A thin ball bearing sits on an oval cam in a gear reducer. Its inner race must stay tight against a shoulder at the far end, also when the cam is pushed into the gear or pulled out. Design the piece that holds it.

- Race end face (datum): 25.07 mm bore, 0.8 mm thick, sprung oval by 0.295 mm each way, with a 0.3 mm chamfer at the bore.
- Cam end face: 0.1 mm below the datum, with four M2.5 threads, 4.2 mm deep, equally spaced on a 20 mm circle.
- A 13 mm round hub stands out through the middle, 6.25 mm above the datum.
- The outer race turns at another speed; stay inside 31 mm diameter.
- Screw heads on the slow output side lie 7.75 mm above the datum.
- No drive torque passes through it. It runs in grease at up to 3,000 rpm; 3,000 are needed a year.

Nothing here needs more than a flat ring, so it is laser-cut from 1.52 mm DC01 sheet and tumbled to take off the burrs.

The sprung race reaches 27.3 mm across its long axis. An outside diameter of 27.5 mm covers it all round when centred, and stays well clear of the outer race. The 13.4 mm bore leaves 0.2 mm a side round the hub, so the hub roughly centres the ring while the screws go in. At worst, 0.2 mm off centre, the ring leaves 0.08 mm of the race's edge bare at one end of the long axis, which does no harm.

Four 2.9 mm holes on the 20 mm circle take M2.5 screws. Because the cam ends 0.1 mm below the race, the ring lands on the race first, and the screws' first pull goes into the race. At about 0.4 kN a screw the ring has dished enough for its bore edge to touch the cam too, and from there about half of any further pull reaches the race. That still holds it tight. With M2.5 x 5 mm screws, about 3.4 mm of thread engages. Their 2.5 mm heads end 4 mm above the datum, leaving 3.7 mm to the output side's screws.

CAD program (CadQuery, mm):

```python
"""Bearing retainer. Clamps the wave bearing's inner race against the cam's disc."""

import cadquery as cq

CLEARANCE = {2.5: 2.9, 3: 3.4, 4: 4.5}  # ISO 273 medium holes
DISC_D = 27.5
HUB_D = 13
TAIL_D = HUB_D
RETAINER_D, RETAINER_T, RETAINER_PLAY = DISC_D, 1.52, 0.4
RETAINER_PCD = 20
RETAINER_SCREWS = 4
RETAINER_M = 2.5

retainer = (
    cq.Workplane("XY")
    .circle(RETAINER_D / 2)
    .circle((TAIL_D + RETAINER_PLAY) / 2)
    .polarArray(RETAINER_PCD / 2, 0, 360, RETAINER_SCREWS)
    .circle(CLEARANCE[RETAINER_M] / 2)
    .extrude(RETAINER_T)
)

result = retainer
```
